Lower body of a turbomolecular pump: it holds bearing and motor in line, in rough vacuum, and sheds 30 W (200 W at run-up) into 6 bar tap water with brass fittings. 1,500 a year. Heights z from its underside, mm, all on one axis.
- Pump base: seat z50, bore 64×5 deep, sealed; M5 taps, 4×PCD100 from 60°.
- Spinning sleeve round the top: bore 58, above z58.
- Motor core 50×16 from z54.5; coils 45, down to z47.5.
- Sensor board 48.4, z42; M2.5, 3×PCD42 from 60°; felt 36.5×3 beneath.
- Bearing cups 25, z27.5–37.5, pulled up 68 N; M28×1 nut below.
- Oil cup 38.4×11.2 from z10; 3 mm cords, 2×PCD33 at 90°.
- Cover M40×1, rim 53.6×3, O-ring 42×2.
- Connector at 0°: z25, face 55 out, spigot 17.8, M3 on 23 square; M4 earth beside.
- Water G1/4 at ±90°, z13.5.
- Feet M5, 4×PCD88 from 45°.

Water decides the material. Tap water with brass fittings pits aluminium, and stainless steel conducts heat badly, so I take bronze CuSn12, nickel plated. It is turned, then milled and drilled.

Two 5.5 mm holes start in the water ports, slant 30° and meet on the side away from the connector. Both are drilled through the ports, so there is no plug to leak. About 3 mm of metal stays between water and the oil cup's room.

The upward pull on the bearing goes into a shoulder at z37.5, 1.7 mm thick, with a 17 mm hole for the shaft. The nut below doesn't carry it.

The top is a tower of 56 mm round the 50 mm core: a 3 mm wall, and 1 mm clear of the spinning sleeve. A 10 mm duct beside the core, cut through the tower's wall, takes the leads down to the connector's bore and pumps out the motor room.

The body is 115 mm across, which leaves 2.5 mm outside the 10 mm screw-head recesses.

The part in CadQuery (millimetres):

```python
"""Motor housing."""

import math
import cadquery as cq


class Thread:
    def __init__(self, d, pitch, core):
        self.d, self.pitch, self.core = d, pitch, core


EDGE, FINE_EDGE = 0.5, 0.3
PLAY = 0.03
M2_5, M3, M4 = Thread(2.5, 0.45, 2.05), Thread(3, 0.5, 2.5), Thread(4, 0.7, 3.3)
M5 = Thread(5, 0.8, 4.2)
M28, M40 = (Thread(d, 1, d - 1) for d in (28, 40))
G1_4 = Thread(13.16, 1.337, 11.8)
M5_CLEAR = 5.5
RELIEF_W = 2
RELIEF_IN = 0.4
GLAND_H = 1.5
GLAND_OVER = 5.5
MOTOR_D, MOTOR_H, PILOT_D, TOWER_D, TOWER_TOP = 115, 50, 64, 56, 71  # pilot and tower
FOOT_PCD = 88
FOOT_TAP = 10
BOLT_PCD = 100
BOLT_START = 60
BOLT_SINK_D = 10
BOLT_SINK = 6
COVER_D, COVER_RIM, COVER_H, COVER_SEAL = 54, 3, 10, 42  # thread and seal
OIL_BORE, OIL_LEAD_IN, OIL_TOP, NUT_SEAT = M40.core, 1.2, 21.5, 27
DAMPER_BORE = 25
DAMPER_TOP = 37.5
WEB_BORE = 17
WELL_D, BOARD_BORE, BOARD_SEAT, CORE_SEAT = 37, 49, 42, 54.5
WATER_Z, WATER_FACE, WATER_SPOT, WATER_TAP, WATER_DRILL = 13.5, 56, 20, 12, 14.5  # G1/4 ports to ISO 1179-1
WATER_D, WATER_ANGLE, WATER_CROSS, WATER_START = 5.5, 30, 51.5, 6  # two slanted holes meet beside the oil cup
PLUG_Z, PLUG_FACE, PLUG_FLAT, PLUG_BORE, PLUG_DEPTH, PLUG_TAP = 25, 55, 32, 18, 30, 8
EARTH_Y, EARTH_FACE, EARTH_SPOT, EARTH_TAP = -19.5, 52, 10 * 2 // 2, 7  # seats an M4 lug and its ISO 7089 washer
DUCT_D, DUCT_X, DUCT_DEPTH = 10, 24.5, 46  # takes the leads and pumps out the motor room
BASE_FLOOR = 5
FELT_SQUEEZE = 0.2  # the sensor board presses the felt beneath it
FELT_T = 3
RETURN_D, RETURN_L, RETURN_PCD = 3, 18, 33  # felt cords lead the oil from above the bearing back to the cup
CORE_D = 50
BOARD_PCD = 42
BOARD_TAP = 6
PLUG_HOLES = 23
WELL_FLOOR = BOARD_SEAT - FELT_T + FELT_SQUEEZE
WATER_RUN = WATER_CROSS / math.cos(math.radians(WATER_ANGLE)) + 1 - WATER_START

UNDER = cq.Workplane(cq.Plane((0, 0, 0), (1, 0, 0), (0, 0, -1)))
PLUG = cq.Workplane("YZ", origin=(PLUG_FACE, 0, PLUG_Z))
EARTH = cq.Workplane("YZ", origin=(EARTH_FACE, EARTH_Y, PLUG_Z))
WATER_PORT = cq.Workplane("XZ", origin=(0, -WATER_FACE, WATER_Z))
WATER_HOLE = (
    cq.Workplane("XZ", origin=(0, -WATER_CROSS, WATER_Z))
    .transformed(rotate=(0, WATER_ANGLE, 0))
    .workplane(offset=-WATER_START)
)


def section(*corners):
    """Half section of a turned piece. A corner is (diameter, z) or (diameter, z, chamfer)."""
    points = []
    for i, (d, z, *size) in enumerate(corners):
        corner = cq.Vector(d / 2, z)
        if size:
            for near_d, near_z, *_ in (corners[i - 1], corners[(i + 1) % len(corners)]):
                along = (cq.Vector(near_d / 2, near_z) - corner).normalized()
                points.append(corner + along * size[0])
        else:
            points.append(corner)
    return cq.Workplane("XZ").polyline(points).close()


def drilled(d, depth):
    """The room of a blind hole, down from z = 0."""
    tip = -depth - d / 2 / math.tan(math.radians(59))
    return section((0, 0), (0, tip), (d, -depth), (d, 0)).revolve()


def drill_depth(thread, depth):
    return depth + 2.5 * thread.pitch


def tapped(thread, depth, drill=None):
    """The room of a tapped hole, down from z = 0."""
    thread_room = cq.Workplane("XY").circle(thread.d / 2).extrude(-depth)
    return drilled(thread.core, drill or drill_depth(thread, depth)).union(thread_room)


def placed(hole, places):
    """The room of a hole at each place."""
    return places.eachpoint(lambda at: hole.val().moved(at), True)


def gland(bore):
    """Diameter of the recess round an O-ring."""
    return bore + GLAND_OVER


def motor_housing_blank():
    seal, pilot, step = COVER_RIM + GLAND_H, PILOT_D - PLAY, MOTOR_H + BASE_FLOOR
    relief, mouth = M40.d + RELIEF_IN, COVER_H + RELIEF_W
    nut_relief = M28.d + RELIEF_IN
    return section(
        (COVER_D, 0, FINE_EDGE), (MOTOR_D, 0, EDGE), (MOTOR_D, MOTOR_H, EDGE), (pilot, MOTOR_H), (pilot, step, EDGE),
        (TOWER_D, step), (TOWER_D, TOWER_TOP, EDGE), (CORE_D, TOWER_TOP, EDGE), (CORE_D, CORE_SEAT),
        (BOARD_BORE, CORE_SEAT), (BOARD_BORE, BOARD_SEAT), (WELL_D, BOARD_SEAT), (WELL_D, WELL_FLOOR),
        (WEB_BORE, WELL_FLOOR), (WEB_BORE, DAMPER_TOP), (DAMPER_BORE, DAMPER_TOP), (DAMPER_BORE, NUT_SEAT, EDGE),
        (nut_relief, NUT_SEAT), (nut_relief, NUT_SEAT - RELIEF_W), (M28.d, NUT_SEAT - RELIEF_W),
        (M28.d, OIL_TOP), (OIL_BORE, OIL_TOP), (OIL_BORE, mouth + OIL_LEAD_IN), (relief, mouth),
        (relief, COVER_H), (M40.d, COVER_H), (M40.d, seal), (gland(COVER_SEAL), seal), (gland(COVER_SEAL), COVER_RIM),
        (COVER_D, COVER_RIM),
    ).revolve()


spot_h = MOTOR_D / 2 - EARTH_FACE

p = (
    motor_housing_blank()
    .copyWorkplane(UNDER)
    .polarArray(BOLT_PCD / 2, -BOLT_START, 360, 4)
    .cboreHole(M5_CLEAR, BOLT_SINK_D, BOLT_SINK, MOTOR_H)
)
p = p.cut(placed(tapped(M5, FOOT_TAP), UNDER.polarArray(FOOT_PCD / 2, 45, 360, 4)))
board_screws = cq.Workplane("XY", origin=(0, 0, BOARD_SEAT)).polarArray(BOARD_PCD / 2, 60, 360, 3)
p = p.cut(placed(tapped(M2_5, BOARD_TAP), board_screws))
p = p.cut(
    cq.Workplane("XY", origin=(0, 0, OIL_TOP))
    .polarArray(RETURN_PCD / 2, 90, 360, 2)
    .circle(RETURN_D / 2)
    .extrude(RETURN_L)
)

p = p.cut(PLUG.rect(MOTOR_D, PLUG_FLAT).extrude(spot_h))
p = p.cut(EARTH.circle(EARTH_SPOT / 2).extrude(spot_h))
p = p.copyWorkplane(PLUG).hole(gland(PLUG_BORE), GLAND_H)
p = p.cut(placed(drilled(PLUG_BORE, PLUG_DEPTH), PLUG))
p = p.copyWorkplane(cq.Workplane("XY", origin=(DUCT_X, 0, TOWER_TOP))).hole(DUCT_D, DUCT_DEPTH)
p = p.cut(placed(tapped(M3, PLUG_TAP), PLUG.rarray(PLUG_HOLES, PLUG_HOLES, 2, 2)))
p = p.cut(placed(tapped(M4, EARTH_TAP), EARTH))

water = (
    WATER_PORT.circle(WATER_SPOT / 2).extrude(spot_h)
    .union(placed(tapped(G1_4, WATER_TAP, WATER_DRILL), WATER_PORT))
    .union(placed(drilled(WATER_D, WATER_RUN), WATER_HOLE))
)
p = p.cut(water).cut(water.mirror("XZ"))

result = p
```
